A servo motor drives a robot's wrist by a toothed belt, and this part carries the motor and lets the belt be tightened. The motor sits in a casting behind a 46 mm square opening. Round the opening's centre is a flat seat with four M4 threads at ±33 mm lengthways and ±8 across. The motor's flange is 40 mm square and 6 thick, with a 30 mm pilot 2.5 high and four clearance holes for M4 on a 46 mm circle. Its pulley starts 7.5 mm in front of the seat and is 41 mm across; the belt runs off 9° from lengthways. The motor must shift 2 mm either way under a pull of about 100 N, and grinding dust must not get through the opening. 400 a year.

A flat plate does both jobs: it holds the motor and it covers the hole. It is 82 × 50 mm, so it still laps the 46 mm opening by 2 mm on the long sides, and by 16 on the ends even when shifted.

The motor's pilot enters a 30.2 mm hole. Its screws come from the motor's side into M4 threads in the plate, so nothing stands out toward the pulley. Those threads need about one diameter, which sets the thickness at 4 mm and leaves 3.5 mm to the pulley.

Four slots give ±2 mm of travel. Their screws lie only 8 mm off the middle. Two stand between the runs of the belt and two behind the pulley, so a key reaches all four with the belt on. I laser cut it from 5052 sheet and tap the four threads afterwards.

CAD program (FreeCAD, mm):

```python
"""Motor plate."""

import math
import FreeCAD as App
import Part
from FreeCAD import Vector


def polar(r, angle, centre=(0, 0)):
    return centre[0] + r * math.cos(math.radians(angle)), centre[1] + r * math.sin(math.radians(angle))


def ring(d, count, start=0, centre=(0, 0)):
    return [polar(d / 2, start + 360 * k / count, centre) for k in range(count)]


def grid(us, vs):
    return [(u, v) for u in us for v in vs]


CLEAR = {3: 3.4, 4: 4.5, 5: 5.5, 6: 6.6, 8: 9, 10: 11, 12: 13.5, 14: 15.5, 16: 18}
SERVO_100_PILOT, SERVO_100_CIRCLE = 30, 46
MOTOR_PLATE_T = 4
MOTOR_PLATE_HALF, MOTOR_PLATE_SLOTS = 25, grid((-33, 33), (-8, 8))  # the plate shuts the motor's way in; two of its screws lie between the belt's runs, and two behind the pulley
MOTOR_PLATE_TAPS = ring(SERVO_100_CIRCLE, 4, 45)


def slot(x0, x1, y, r, height):
    """Slot along x between two arc centres, standing on z = 0."""
    edges = [
        Part.LineSegment(Vector(x0, y - r, 0), Vector(x1, y - r, 0)).toShape(),
        Part.Arc(Vector(x1, y - r, 0), Vector(x1 + r, y, 0), Vector(x1, y + r, 0)).toShape(),
        Part.LineSegment(Vector(x1, y + r, 0), Vector(x0, y + r, 0)).toShape(),
        Part.Arc(Vector(x0, y + r, 0), Vector(x0 - r, y, 0), Vector(x0, y - r, 0)).toShape(),
    ]
    return Part.Face(Part.Wire(edges)).extrude(Vector(0, 0, height))


carrier = Part.makeBox(82, 2 * MOTOR_PLATE_HALF, MOTOR_PLATE_T, Vector(-41, -MOTOR_PLATE_HALF, 0))
corners = [e for e in carrier.Edges if e.BoundBox.ZLength > MOTOR_PLATE_T / 2]
carrier = carrier.makeFillet(5, corners)

cuts = []
for x, y in MOTOR_PLATE_SLOTS:
    cuts.append(slot(x - 2, x + 2, y, CLEAR[4] / 2, MOTOR_PLATE_T))  # the belt is tensioned in these slots
for x, y in MOTOR_PLATE_TAPS:
    cuts.append(Part.makeCylinder(4 / 2, MOTOR_PLATE_T, Vector(x, y, 0)))
cuts.append(Part.makeCylinder((SERVO_100_PILOT + 0.2) / 2, MOTOR_PLATE_T))

result = carrier.cut(cuts)
Part.show(result)
```
